- Interrupts three optical forks as a carriage passes at up to 833 mm/s: home and two limits.
- Datum: the carriage's vertical side face, at the height of two M3 threads that are 20 apart along the travel.
- Forks stand below. Their gap is 5 wide, from 1.75 behind the side face to 3.25 in front of it. It opens 60.5 below the threads and ends 69.5 below.
- Once tripped, a limit must stay dark for 19 more of travel: 9 to the bumpers and 10 while they squeeze.
- At least 0.5 of air on both sides in the gap.
- It sits where a hand or tool may knock it.
- 300 a year.

A flat strip screwed to the carriage's side hangs straight into the forks, so no bend is needed. At 2 thick it passes with 1.75 of air behind and 1.25 in front.

The blade is 20 wide: 19 to keep the limit dark until the bumpers are fully squeezed, and 1 to spare. It ends 67 below the screws. That puts it 6.5 into the fork and leaves 2.5 above the fork's floor.

The head widens to 30 × 10 to hold the two 3.4 holes, 20 apart. All corners have a radius of 1.

Tempered spring steel springs back from a knock that would leave mild steel bent and rubbing in a fork. Laser cutting handles the hard strip without a tool. The part is then tumbled to take off the burr, and painted.

CAD program (FreeCAD, mm):

```python
"""Flag. Lies flat, with its screw holes on the x axis and its blade toward -y."""

import FreeCAD as App
import Part
from FreeCAD import Vector

CLEAR_D = {3: 3.4, 4: 4.5, 5: 5.5, 6: 6.6, 8: 9}
FLAG_T, FLAG_W, FLAG_L = 2, 20, 72
FLAG_HEAD_W, FLAG_HEAD_H, FLAG_SCREW_PITCH, FLAG_R = 30, 10, 20, 1

head = Part.makeBox(FLAG_HEAD_W, FLAG_HEAD_H, FLAG_T, Vector(-FLAG_HEAD_W / 2, -FLAG_HEAD_H / 2, 0))
blade = Part.makeBox(FLAG_W, FLAG_L, FLAG_T, Vector(-FLAG_W / 2, FLAG_HEAD_H / 2 - FLAG_L, 0))
flag = head.fuse(blade).removeSplitter()

# Only the upright edges have their centres at mid thickness
corners = [e for e in flag.Edges if abs(e.CenterOfMass.z - FLAG_T / 2) < 1e-6]
flag = flag.makeFillet(FLAG_R, corners)

holes = [
    Part.makeCylinder(CLEAR_D[3] / 2, FLAG_T + 2, Vector(x, 0, -1))
    for x in (-FLAG_SCREW_PITCH / 2, FLAG_SCREW_PITCH / 2)
]
flag = flag.cut(holes)

result = flag
Part.show(result)
```
